One square-cornered steel tube slides 400 mm inside another in a telescopic arm, at 150 mm/s, with mud and grit about. Design the sliding piece for the two narrower faces: there the outer tube is 108 mm wide inside with 9 mm corner radii, the inner tube is 100 mm wide outside with 12 mm radii, and the gap between them is 4 mm, of which a 0.8 mm shim takes part. A round stud holds the piece in place along the tube and bears with it. On the inner tube the stud is 48.3 mm, and a light press must keep the piece on it until the outer tube shuts it in; in the outer tube the stud is 47.8 mm. The worst load is 24 kN on one piece. Each arm takes four, so 120 a year; they are replaced when worn.

Acetal slides on steel without much grease and hardly swells in the wet. At this number the pieces are milled from 3 mm sheet, with no tool to pay for. With the 0.8 mm shim, 3 mm leaves 0.2 mm of play in the gap.

The plate is 93.5 mm wide, although the outer tube's flat is only 90 mm. Its edges reach into the corner radii, so it can't turn about the round stud, and it bears near the corners, where the tubes are stiffest.

Along the tube it is 70 mm long. On the inner tube's 76 mm flat, stud included, 24,000 / (76 × 70) gives 4.5 MPa. The 48.2 mm hole is a 0.1 mm press on the inner tube's stud and slips over the outer tube's with 0.4 mm to spare, so one piece serves both. The outer corners have 1 mm radii.

The part in CadQuery (millimetres):

```python
"""Wear plate."""

import cadquery as cq

OUTER = (140, 120, 6, 15)
WEAR_L = 70
WEAR_HOLE = 48.2
WEAR_T = 3

wide = OUTER[1] - 2 * OUTER[3] + 3.5
t = WEAR_T
hole = WEAR_HOLE

result = (
    cq.Workplane("XY")
    .rect(WEAR_L, wide)
    .extrude(t)
    .edges("|Z")
    .fillet(1)
    .faces(">Z")
    .workplane(origin=(0, 0, t))
    .hole(hole)
)
```
